Design the link between the engraver's Y ball nut and its moving table. Measure from the screw's axis. The nut has a 28 mm body and a 48 mm flange with 40 mm flats above and below. Its six M5 screws sit on a 38 circle at 0, ±45, ±135 and 180 degrees. It must be set true to the screw before tightening.

The table plate's underside is 33 above the axis and sends down two M5 screws at ±51.5. Between nut and plate lies a fixed sheet cover, 50 wide, its top at 22; its 1 mm flanges hang down to 11. You move along it without touching.

Travel is 215 between two cross members 260 apart, whose edges lie 15 to 37 below the axis. Each end needs a 14 mm stop bolt with an M4 stud and 1 mm of overrun. Thrust peaks at 1,425 N. 100 a year.

The length comes first: 260 − 215 leaves 45, and two stops with overrun take 30, so the housing is 15 thick. It has to reach round the cover, so two legs rise outside it and end in lugs under the table plate. Notches from 21 to 30 mm off the axis pass the flanges with 3 mm to spare inside and below.

The legs are 12 wide where they meet the lugs, 23 above the axis. There the peak gives 1,425 × 23 ÷ 900 = 36 MPa, modest for 6061-T6. Tipping on its 15 mm foot asks about 3.1 kN of each table screw.

It is milled from bar, with the nut's face, bore, threads and both lugs cut in one clamping, so the nut stands square to the table. The bore is 28.4, which lets the nut shift 0.2 each way before it is tightened. One M4 thread right through takes a stop bolt from each side.

The part in CadQuery (millimetres):

```python
"""Y nut housing. The screw's axis is z, and y is up; the nut's flange bears on z = 0."""

import math
import cadquery as cq

LEAD_IN = 0.5
PROFILE_T = 22
SEAT_DEPTH = 1
BLOCK_H = 28
GUIDE_H = BLOCK_H - 2 * SEAT_DEPTH  # between the faces of the two pieces that a guide joins
NUT_D = 28
FLANGE_FLATS = 40
NUT_CIRCLE = 38
FOOT_H = 6
BASE_Z = FOOT_H + PROFILE_T
BASE_TOP = BASE_Z + PROFILE_T
Y_SCREW_Z = 43
Y_HOUSING_T = 15
Y_LUG_X = 51.5
TABLE_Z = BASE_TOP + GUIDE_H


def mirrored(half):
    """A whole outline from the corners of its right half."""
    return half + [(-u, v, radius) for u, v, radius in reversed(half)]


def plate(corners, thickness):
    """A plate under z = 0 from corners (u, v, radius), given anticlockwise."""
    body = cq.Workplane("XY").polyline([corner[:2] for corner in corners]).close().extrude(-thickness)
    for size in sorted({radius for _, _, radius in corners}, reverse=True):
        spots = [(u, v) for u, v, radius in corners if radius == size]
        body = (
            body.edges("|Z")
            .filter(lambda e: (round(e.Center().x, 3), round(e.Center().y, 3)) in spots)
            .fillet(size)
        )
    return body


def bore_through(diameter, thickness):
    """A seat through a plate that lies under z = 0, with a lead-in at both ends."""
    r = diameter / 2
    return (
        cq.Workplane("XZ")
        .polyline([(0, -thickness), (r + LEAD_IN, -thickness), (r, LEAD_IN - thickness), (r, -LEAD_IN), (r + LEAD_IN, 0), (0, 0)])
        .close()
        .revolve(360, (0, 0, 0), (0, 1, 0))
    )


NUT_SCREWS = [(NUT_CIRCLE / 2 * math.cos(math.radians(a)), NUT_CIRCLE / 2 * math.sin(math.radians(a))) for a in (-45, 0, 45, 135, 180, 225)]
NUT_BORE = NUT_D + 0.4  # room to set the nut true to its screw before it is tightened
Y_LUG_TOP = TABLE_Z - Y_SCREW_Z
Y_NUT_HOUSING = mirrored([(42, -27, 4), (42, Y_LUG_TOP - 10, 3.5), (58, Y_LUG_TOP - 10, 1), (58, Y_LUG_TOP, 1), (30, Y_LUG_TOP, 1),
                          (30, 8, 4), (21, 8, 4), (21, FLANGE_FLATS / 2, 1)])  # the two notches pass the screw cover's flanges

# threaded holes, drawn to the screw's diameter
nut = cq.Workplane("XY").pushPoints(NUT_SCREWS).circle(5 / 2).extrude(-Y_HOUSING_T)
buffers = cq.Workplane("XY").center(-34, -20.5).circle(4 / 2).extrude(-Y_HOUSING_T)
table = (
    cq.Workplane("XZ", origin=(0, Y_LUG_TOP, 0))
    .pushPoints([(-Y_LUG_X, -Y_HOUSING_T / 2), (Y_LUG_X, -Y_HOUSING_T / 2)])
    .circle(5 / 2)
    .extrude(10)
)

result = (
    plate(Y_NUT_HOUSING, Y_HOUSING_T)
    .cut(bore_through(NUT_BORE, Y_HOUSING_T))
    .cut(nut)
    .cut(buffers)
    .cut(table)
)
```
